This is the upper wall of a 915 MHz cavity. It is filled with air, carries wall current and holds a lid with its drive, about 50 kg.

Datum: underside z = 0, on the axis; azimuths from +x.
- Bore 696, height 452.
- Below: a ring 750 across with a centring rim 695.8 x 2; twelve M6 screws on a 724 circle from 25°.
- Above: a lid with a 695.6 spigot; eight M5 on 708 from 22.5°.
- A disc with spring fingers, 698 across when free, enters from above. The fingers run from z = 310 to 400, the disc's top to 407.
- Sight lines of 20 at 65, 115, 245 and 295°, rising 42.5° from z = -188 on the axis; plates 84 square, 8 thick in the middle and centred where the line leaves them, M5 at 64 square.
- Air screens 124 square at 0 and 180°, z = 119; opening 100, M5 at 30 x 112.
- Cooling tubes of 18 round the outside at z = 29, 209, 306 and 403. They end on a water header at 90°, up to 69 wide, from z = 19 to 421.
- It is lifted off yearly. Ten a year.

Microwave current runs in a few micrometres of the bore, so the wall needs good conductivity, not thickness. 6061 gives that at about 33 kg and can be welded to the cooling tubes. I turn it from a rolled ring and mill the seats. A casting would need a pattern for ten a year.

- The flat seats set the wall of 12. The screens' seats are cut 6 deep, which leaves 6 for M5 threads.
- Sight plates sit in shallower flats, 4 deep. Their 20 bores are drilled along the line of sight.
- The foot widens to 750, as the ring below. It is 19 thick: the M6 holes need 15, the header begins at z = 19 and the lowest tube at z = 20.
- At the top the bore opens to 698.6 over 5 of height, so the free fingers enter without catching.
- Two M10 holes for hoist rings lie at z = 428, above the disc's highest place. They go through the wall, so the fingers cross them on the way in: free, these spring up to 1 into the holes and would catch on sharp rims. Both holes therefore have a 90° countersink to 14 across in the bore, its edge smoothed. It is 2 deep, so the fingers slide over its flank and stay 1 short of the thread, of which 10 is left.

The model, in CadQuery:

```python
"""Upper barrel.

The model's z = 0 is the point on the axis at which the sight lines aim, 188 below the underside.
The constants that end in _Z or _TOP are heights above the machine's floor."""

import math
import cadquery as cq

PITCH = {5: 0.8, 6: 1}
STEP_Z, STEP_T, STEP_R = 1538, 10, 375
STEP_SCREWS = (362, 12, 25)
UPPER_R, UPPER_BORE_R, UPPER_FLANGE_T, UPPER_TOP = 360, 348, 19, 2000
UPPER_Z = STEP_Z + STEP_T
HOIST_Z = 1976  # two M10 for hoist rings, above the highest place of the disc
HOIST_SINK_D = 14  # countersinks in the bore, so that the disc's fingers don't catch on the holes; smooth their edges
AIM_Z = 1360  # every sight line aims at this height on the axis
PORT_PLATE = 84
PORT_PLATE_T = 8
PORT_HOLES = 64
PORT_FLAT = 4
PORT_BORE = 20
UPPER_PORTS = dict(r=UPPER_R, rise=42.5, length=80, azimuths=(65, 115, 245, 295))
SEAT_CORNER = 4.5  # of the pockets in which plates sit on the barrel
FAN_Z = 1667
SCREEN = 124
SCREEN_HOLES = (30, 112)
SCREEN_FLAT = 6
SCREEN_OPENING = 100
LID_SCREWS = (354, 8, 22.5)
FINGER_PRESS = 1  # free, the disc's fingers stand so far beyond the bore, which has a lead-in for them


def polar(r, azimuth, z=0):
    return cq.Vector(r * math.cos(math.radians(azimuth)), r * math.sin(math.radians(azimuth)), z)


def outward(r, azimuth, z, rise=0):
    """A workplane on the barrel: z outward, raised by rise degrees, x level."""
    normal = polar(1, azimuth, math.tan(math.radians(rise)))
    return cq.Workplane(cq.Plane(polar(r, azimuth, z), polar(1, azimuth + 90), normal))


def tap(body, d, screws, z, way, depth):
    """Blind threads: the core drill goes three pitches further."""
    r, count, start = screws
    pitch = PITCH[d]
    mouths = cq.Workplane("XY", origin=(0, 0, z)).polarArray(r, start, 360, count)
    thread = mouths.circle(d / 2).extrude(way * depth)
    mouths = cq.Workplane("XY", origin=(0, 0, z)).polarArray(r, start, 360, count)
    core = mouths.circle(round(d - pitch, 1) / 2).extrude(way * (depth + 3 * pitch))
    return body.cut(thread).cut(core)


def seat_pocket(size):
    return cq.Sketch().rect(size + 2, size + 2).vertices().fillet(SEAT_CORNER)


foot, top = UPPER_Z - AIM_Z, UPPER_TOP - AIM_Z
barrel = (
    cq.Workplane("XZ")
    .polyline([
        (UPPER_BORE_R, foot + 0.5),
        (UPPER_BORE_R + 0.5, foot),
        (STEP_R, foot),
        (STEP_R, foot + UPPER_FLANGE_T),
        (UPPER_R, foot + UPPER_FLANGE_T),
        (UPPER_R, top),
        (UPPER_BORE_R + FINGER_PRESS + 0.3, top),
        (UPPER_BORE_R, top - 5),
    ])
    .close()
    .revolve(360, (0, 0, 0), (0, 1, 0))
)
barrel = tap(barrel, 6, STEP_SCREWS, foot, 1, 12)
barrel = tap(barrel, 5, LID_SCREWS, top, -1, 13)

# Each port plate's seat is centred where the line of sight leaves the plate
rise = UPPER_PORTS["rise"]
slope = math.tan(math.radians(rise))
seat_r = UPPER_PORTS["r"] - PORT_FLAT
seat_z = (seat_r + PORT_PLATE_T) * slope
sight_r = UPPER_PORTS["r"] - 30
for a in UPPER_PORTS["azimuths"]:
    barrel = (
        barrel
        .cut(outward(seat_r, a, seat_z).placeSketch(seat_pocket(PORT_PLATE)).extrude(10))
        .cut(outward(sight_r, a, sight_r * slope, rise).circle(PORT_BORE / 2).extrude(60))
        .cut(outward(seat_r, a, seat_z).rarray(PORT_HOLES, PORT_HOLES, 2, 2).circle(2.5).extrude(-14))
    )

screen_r, screen_z = UPPER_R - SCREEN_FLAT, FAN_Z - AIM_Z
sink_r = HOIST_SINK_D / 2 + 1  # the 90 degree cone starts 1 inside the bore
for a in (180, 0):
    barrel = (
        barrel
        .cut(outward(screen_r, a, screen_z).placeSketch(seat_pocket(SCREEN)).extrude(10))
        .cut(outward(screen_r, a, screen_z).circle(SCREEN_OPENING / 2).extrude(-20))
        .cut(outward(screen_r, a, screen_z).rarray(*SCREEN_HOLES, 2, 2).circle(2.5).extrude(-12))
        .cut(outward(0, a, HOIST_Z - AIM_Z).circle(5).extrude(STEP_R))
        .cut(cq.Solid.makeCone(sink_r, 0, sink_r, polar(UPPER_BORE_R - 1, a, HOIST_Z - AIM_Z), polar(1, a)))
    )

result = barrel
```
